The rear end of a pulse-jet fogger needs one part that closes its guard, holds the engine and stands on the base. Lengths in mm from the barrel's axis and this part's front face:

- Guard: a tube 150 outside and 148 inside, held by M4 screws at left, top and right, 13 ahead of the face.
- Two 20 mm intake tubes are welded to the front, 48 left and right. Behind them sit two carburettors of 16 bore, each on two M4 screws at (-11, -15) and (11, 15) from its centre, counted to the left and up.
- A spark plug, 20.8 across flats, passes on the axis and is changed from behind.
- The base floor lies 150.5 below. It has M6 studs 14 to each side and 20 behind the face, with 7.5 mm collars.
- Load: a 1.6 kg engine in front, shaking at about 100 Hz. The intake side gets warm.
- 100 a year.

Every neighbour here can be reached from one flat disc, so I cut and fold a single sheet of 304. Stainless welds to the intake tubes and stands the warmth. At 4 mm, an M4 thread has a full diameter of engagement, so carburettors and guard need no nuts.

The disc is 150 mm across and covers the guard's end. Three tabs, 16 mm wide, fold forwards at left, top and right. Their outer faces lie at 73 mm radius, which leaves the guard 1 mm at the middle of each tab. The tabs are flat, so their edges reach 73.44 mm and leave 0.56 mm. With the faces at 73.5 mm, the edges would reach 73.93 mm, only 0.07 mm short of the guard. A fold can't be held that closely, and the guard might jam. Slots of 3 mm beside each tab keep the fold from tearing the disc.

The fourth side runs down as a leg, 50 mm wide, and folds backwards into a foot 31 mm long. There its two nuts stay within reach, and 8 mm holes clear the studs' collars. A 32 mm window leaves room for a plug socket.

The model, in FreeCAD:

```python
"""Bulkhead. Closes the guard, carries the carburettors and stands on the base."""

import math
import FreeCAD as App
import Part
from FreeCAD import Vector

STUD_HOLE = 8
BARREL_W = 152
GUARD_D = 150
GUARD_U = 59
GUARD_SCREW_IN = 13
BULKHEAD_T, BULKHEAD_BEND, PLUG_WINDOW = 4, 4, 32
TAB_W, TAB_L, TAB_R, TAB_RELIEF, TAB_ANGLES = 16, 24, 73, 3, (0, 90, 180)  # the flat tabs' edges reach 0.44 further out than TAB_R
LEG_W, FOOT_L, FOOT_BOLT = 50, 31, (20, 14)
CARB_V = 48
CARB_SCREW = (11, 15)
INTAKE = 16
BASE_T = 1.5
FOOT_BOLTS = [(GUARD_U - FOOT_BOLT[0], j * FOOT_BOLT[1]) for j in (-1, 1)]


def folded(points, t, r, width):
    """A sheet with one square bend, whose outer face follows points, with inner bend radius r."""
    start, corner, end = points
    u = (start - corner).normalize()
    v = (end - corner).normalize()
    n = u.cross(v)
    outer = r + t
    centre = corner + (u + v) * outer
    middle = (u + v) * math.sqrt(0.5)
    a, b = corner + u * outer, corner + v * outer
    c, d = b + u * t, a + v * t
    section = Part.Wire([
        Part.LineSegment(start, a).toShape(),
        Part.Arc(a, centre - middle * outer, b).toShape(),
        Part.LineSegment(b, end).toShape(),
        Part.LineSegment(end, end + u * t).toShape(),
        Part.LineSegment(end + u * t, c).toShape(),
        Part.Arc(c, centre - middle * r, d).toShape(),
        Part.LineSegment(d, start + v * t).toShape(),
        Part.LineSegment(start + v * t, start).toShape(),
    ])
    return Part.Face(section).translated(n * (-width / 2)).extrude(n * width)


def bore(d, depth, point, direction=Vector(0, 0, -1)):
    """A hole's cylinder, from point along direction."""
    return Part.makeCylinder(d / 2, depth, point, direction)


t, root, foot = BULKHEAD_T, TAB_R - BULKHEAD_T - BULKHEAD_BEND - 1.5, BASE_T - BARREL_W
origin, axis = Vector(0, 0, 0), Vector(0, 0, 1)

tab = folded([Vector(root - 1, 0, -t), Vector(TAB_R, 0, -t), Vector(TAB_R, 0, TAB_L)], t, BULKHEAD_BEND, TAB_W)
tab = tab.cut(bore(4, t, Vector(TAB_R, 0, GUARD_SCREW_IN), Vector(-1, 0, 0)))

slot_w = TAB_W + 2 * TAB_RELIEF
slot = Part.makeBox(GUARD_D / 4, slot_w, t, Vector(root, -slot_w / 2, -t))
bulkhead = Part.makeCylinder(GUARD_D / 2, t, Vector(0, 0, -t))
bulkhead = bulkhead.cut([slot.rotated(origin, axis, a) for a in TAB_ANGLES])

leg = folded([Vector(0, -GUARD_D / 4, 0), Vector(0, foot, 0), Vector(0, foot, -FOOT_L)], t, BULKHEAD_BEND, LEG_W)
bulkhead = bulkhead.fuse([tab.rotated(origin, axis, a) for a in TAB_ANGLES] + [leg]).removeSplitter()

holes = [bore(STUD_HOLE, t, Vector(v, foot, u - GUARD_U), Vector(0, 1, 0)) for u, v in FOOT_BOLTS]
holes.append(bore(PLUG_WINDOW, t, origin))
for x in (-CARB_V, CARB_V):
    holes.append(bore(INTAKE, t, Vector(x, 0, 0)))
    for k in (-1, 1):
        holes.append(bore(4, t, Vector(x + k * CARB_SCREW[0], k * CARB_SCREW[1], 0)))

result = bulkhead.cut(holes).removeSplitter()
Part.show(result)
```
